- Takes the heat from a small LED board that tilts inside a clear dome.
- Datum: the dome's centre, which is also the tilt axis. x lies along that axis, y is up and z forward, all turning with the lamp.
- Behind it, two bosses with M2 threads end at z = 8.5, at (10, 10) and (-10, -10). They stand on a plastic plate 33.6 wide, 26 high and 2 thick, centred on the axis, with its front at z = 7.
- The LED board, 26 x 26, lies on its front and shares those two screws. Its back has bare copper.
- Two 1 mm leads, 3.6 apart, come from the board's back at y = 10 and run aft.
- Inside radius: dome 26.5, tube behind it 27. The lamp tilts 50° up and down and must not touch.
- Heat: 1.3 W. The board should stay within 40 K of the air.
- Still, dry air; 40 a year.

In still air, area is what cools. The bare board has about 1,350 mm² on its two sides. At 12.5 W/m² K, 1.3 W would warm it by 77 K, even with both sides free. A 46 mm disc behind it brings this to about 3,080 mm². Some 850 mm² of the back faces the bosses' plate across 1.5 mm, and sheds only about 7.5 W/m² K through the gap and the plate. That makes 1.3 / (12.5 × 0.00223 + 7.5 × 0.00085) = 38 K, still within the 40 K.

The disc can't be much larger. Its front edge lies 10 mm ahead of the tilt axis, so its corner sweeps a radius of √(23² + 10²) = 25.1, which leaves 1.4 mm to the dome at every angle.

It is laser-cut from 1.5 mm 6061 sheet, and its two 2.4 mm screw holes are drilled in a jig. Anodising insulates it from the board's copper and radiates better than bare metal.

A slot 12 wide runs from the top edge down to y = 7.5, so the leads pass straight back. Its corners are rounded to 1.5 to spare their insulation.

CAD program (CadQuery, mm):

```python
"""Lamp carrier. The lamp's board lies on it in heat paste. It sheds the board's 1.3 W into the dome at 38 K over the air. z = 0 is its back, 8.5 ahead of the dome's centre."""

import cadquery as cq

SIDES = (1, -1)
CLEARANCE = {2: 2.4, 2.5: 2.9, 3: 3.4, 4: 4.5, 5: 5.5, 6: 6.6}

CRADLE_HOLES = 20
CARRIER_D, CARRIER_THICK, CARRIER_WAY = 46, 1.5, (12, 7.5)  # behind the tilting lamp's board; width and foot of the way for its leads
CAMERA_HOLES = [(s * CRADLE_HOLES / 2, s * CRADLE_HOLES / 2) for s in SIDES]

width, foot = CARRIER_WAY
way = (
    cq.Workplane("XY")
    .center(0, foot + CARRIER_D / 2)
    .rect(width, CARRIER_D)
    .extrude(CARRIER_THICK)
)
carrier = (
    cq.Workplane("XY")
    .circle(CARRIER_D / 2)
    .extrude(CARRIER_THICK)
    .cut(way)
    .edges("|Z")
    .filter(lambda e: e.Center().y > foot - 0.1)
    .fillet(1.5)
    .faces(">Z")
    .workplane(origin=(0, 0, 0))
    .pushPoints(CAMERA_HOLES)
    .hole(CLEARANCE[2])
)

result = carrier
```
